- One of two anchors that stop a card socket from lifting off its board when a drive is pushed in.
- Heights from the board's top.
- Socket body: 6.1 high, with a slot open at the top. Above 3.05 the slot is 2.3 long at the top, 2.24 at its foot, and 0.44 wide at its narrowest. Below, it is 1.3 x 0.45. The step between them is the ledge to hold down.
- Board: 1.6 thick, plated hole 1.5 across, soldered from below after the oven.
- It must stay in the socket while that is handled loose.
- Load: 60 N on the card at 3.05 height tips the socket about its rear edge, 8.0 behind the anchors. That is 60 x 3.05 / 8.0 / 2, or 11.4 N of lift on each.
- 40,000 a year.

A flat blank does the whole job, so there is no forming step: brass C260, 0.4 thick, blanked, tumbled and tinned for solder.

The head is 2.1 wide and sits on the ledge at 3.05, so the socket can't rise past it. It ends at 6.0, just below the socket's top. The stem is 1.2 wide; its diagonal of 1.26 passes the 1.5 hole and leaves room for solder. At 11.4 N its section of 0.48 mm² carries only 24 MPa.

Two barbs, 1.5 across, bite 0.1 into each end of the 1.3 slot. They slope on the way in and are square on top, so the tab presses in from above and resists coming out before it is soldered.

The leg reaches 2.2 below the board's top, 0.6 through, enough to solder from below. Its tip is bevelled to find the hole.

The part in OpenSCAD (millimetres):

```openscad
// Hold-down tab.

$fn = 96;

PLATE_T = 0.4;
LEG_W = 1.2;
LEG_L = 2.2;
LEAD_IN = 0.3;
PLAY = 0.1;
CARD_Z = 3.05;  // middle of the slot for the drive's 1.57 card
SOCKET_H = 2 * CARD_Z;
TAB_L = 2.1;
// a tab's two barbs
STEM_SLOT_L = 1.3;
BITE = 0.1;
BARB_Z = 2.2;
BARB_L = 0.8;

// A closed outline from its right half.
function symmetric(half) =
    concat(half, [for (i = [len(half) - 1 : -1 : 0]) [-half[i].x, half[i].y]]);

TAB_OUTLINE = symmetric([
    [LEG_W / 2 - LEAD_IN, -LEG_L],
    [LEG_W / 2, LEAD_IN - LEG_L],
    [LEG_W / 2, BARB_Z - BARB_L],
    [STEM_SLOT_L / 2 + BITE, BARB_Z],
    [LEG_W / 2, BARB_Z],
    [LEG_W / 2, CARD_Z],
    [TAB_L / 2, CARD_Z],
    [TAB_L / 2, SOCKET_H - PLAY]
]);

rotate([90, 0, 90])
    linear_extrude(height = PLATE_T, center = true)
        polygon(TAB_OUTLINE);
```
